Line crews tighten our connector without a torque wrench, so the head on its bolt must set the torque: drive with a 13 mm spanner, give way between 14.5 and 20 N m, and leave a 17 mm hexagon for removal. The break should be plain to see.

It goes on a standard M8 bolt. Taking the underside of the bolt's head as datum, that head is 13 mm across flats and 5.3 mm high, its lower corners chamfered by 0.9 mm. Below it lies a loose washer, 24 mm across, which takes 10 kN of clamp load from the bolt's head; none of that may pass through your part. It must not come off the bolt in the bag or on the pole. Outdoors, −45 to +55 °C. A cheap part, 300,000 a year.

Zinc die casting gives both hexagons, the socket and the hollow in one shot. The neck between the hexagons is 8.74 mm outside and 7 mm inside. Zinc shears at about 214 MPa, so it breaks at 2π × 3.935² × 0.87 × 214 = 18.1 N m. An error of 0.05 mm on its radius shifts that by some 7 %, so the neck is cast with stock and turned to size. Zinc weakens in the heat, by some 18 % at 55 °C: a neck of 8.6 mm, good for 16.4 N m, would then break at about 13.4 N m, short of 14.5. This one breaks at about 14.9 N m at 55 °C. Hard cold adds some 9 %, to about 19.7 N m, which leaves little for scatter: torque in the heat and in the cold is still to be tested.

The socket is 13.1 mm across flats at its floor and opens slightly toward the mouth. It is 5.0 mm deep for a 5.3 mm head, which keeps the casting 0.3 mm clear of the washer. Standard M8 heads run from 5.15 to 5.45 mm: with a socket 5.2 mm deep, the casting would reach 0.05 mm below the lowest head and take clamp load through its staked corners. At 5.0 mm, 0.15 mm is left on the lowest head and 0.45 mm on the highest, still within the 0.9 mm chamfer. The socket's six corners are staked under the chamfer of the bolt's head, so it stays on.

Above the 17 mm hexagon a dome runs in to the neck. Once the small hexagon has gone, the broken ring shows.

CAD program (build123d, mm):

```python
"""Shear head, along z from its mouth, which lies 0.3 mm above the underside of the bolt's head."""

from math import radians, sqrt, tan
from build123d import *

DRAFT = 0.6
EDGE_R = 0.6
HEX_AF = 13
BOLT_HEAD_H = 5.3
HEX_CHAMFER = 0.9
HEAD_H, BIG_AF, BIG_R, SMALL_R, HEAD_CHAMFER = 20, 17, 9.7, 7.4, 1.2
DOME_Z, DOME_R, DISH_D, DISH_DEPTH = 6.5, 4.5, 10.5, 0.4
NECK_Z, NECK_L, NECK_FLANK = 10.8, 1.5, 20
NECK_D, NECK_BORE = 8.74, 7  # zinc shears at 214 MPa, so this neck at about 18 N m, and at 14.9 N m at 55 degrees C
HEAD_WALL, PIN_DRAFT = 2.5, 1.6
HEAD_LIFT, SOCKET_PLAY = 0.3, 0.1  # only the bolt's head bears on the washer, even the lowest, of 5.15 mm
SOCKET_DEPTH = BOLT_HEAD_H - HEAD_LIFT
EJECTOR_D, EJECTOR_DEPTH, EJECTOR_Z = 3.6, 0.2, 5.8


def lean(depth):
    return depth * tan(radians(DRAFT))


def shear_head_blank(stock=0, skirt=0):
    """stock: what is turned off the neck; skirt: the length that staking takes up."""
    small_z, slope = NECK_Z + NECK_L, tan(radians(NECK_FLANK))
    neck_r = NECK_D / 2 + stock
    with BuildPart() as head:
        for af, h in (BIG_AF, NECK_Z), (HEX_AF, HEAD_H):
            with BuildSketch(Plane.XY.offset(-skirt)):
                RegularPolygon(af / 2, 6, major_radius=False)
            extrude(amount=h + skirt)
        with BuildSketch(Plane.XZ):
            with BuildLine():
                dome = RadiusArc((BIG_R, DOME_Z), (SMALL_R, NECK_Z - (SMALL_R - NECK_D / 2) * slope), -DOME_R)
                Polyline(dome @ 1, (neck_r, NECK_Z - stock * slope), (neck_r, small_z + stock * slope),
                         (SMALL_R, small_z + (SMALL_R - NECK_D / 2) * slope), (SMALL_R, HEAD_H - HEAD_CHAMFER * slope),
                         (SMALL_R - HEAD_CHAMFER, HEAD_H), (DISH_D / 2, HEAD_H), (DISH_D / 4, HEAD_H - DISH_DEPTH),
                         (0, HEAD_H - DISH_DEPTH), (0, -skirt), (BIG_R, -skirt), dome @ 0)
            make_face()
        revolve(axis=Axis.Z, mode=Mode.INTERSECT)
        with BuildSketch(Plane.XY.offset(SOCKET_DEPTH)):  # socket for the bolt's head
            RegularPolygon((HEX_AF + SOCKET_PLAY) / 2, 6, major_radius=False)
        with BuildSketch(Plane.XY.offset(-skirt)):
            RegularPolygon((HEX_AF + SOCKET_PLAY) / 2 + lean(SOCKET_DEPTH + skirt), 6, major_radius=False)
        loft(ruled=True, mode=Mode.SUBTRACT)
        with BuildSketch(Plane.XY.offset(SOCKET_DEPTH)):
            Circle(NECK_BORE / 2 + (NECK_Z - SOCKET_DEPTH) * tan(radians(PIN_DRAFT)))
        extrude(amount=HEAD_H - HEAD_WALL - SOCKET_DEPTH, taper=PIN_DRAFT, mode=Mode.SUBTRACT)
        fillet(head.edges(Select.LAST).sort_by(Axis.Z)[-1], EDGE_R)
        with BuildSketch(Plane.XZ.offset(BIG_AF / 2)), Locations((0, EJECTOR_Z)):  # the ejector's seat
            Circle(EJECTOR_D / 2)
        extrude(amount=-EJECTOR_DEPTH, mode=Mode.SUBTRACT)
    return head.part


with BuildPart() as head:
    add(shear_head_blank())
    with BuildSketch(Plane.XZ):  # the socket's six corners are staked under the chamfer of the bolt's head
        lip = HEX_AF / sqrt(3) - HEX_CHAMFER + HEAD_LIFT
        Polygon((lip, 0), (lip + 1, 0), (lip + 1, 1), align=None)
    revolve(axis=Axis.Z)

result = head.part
```
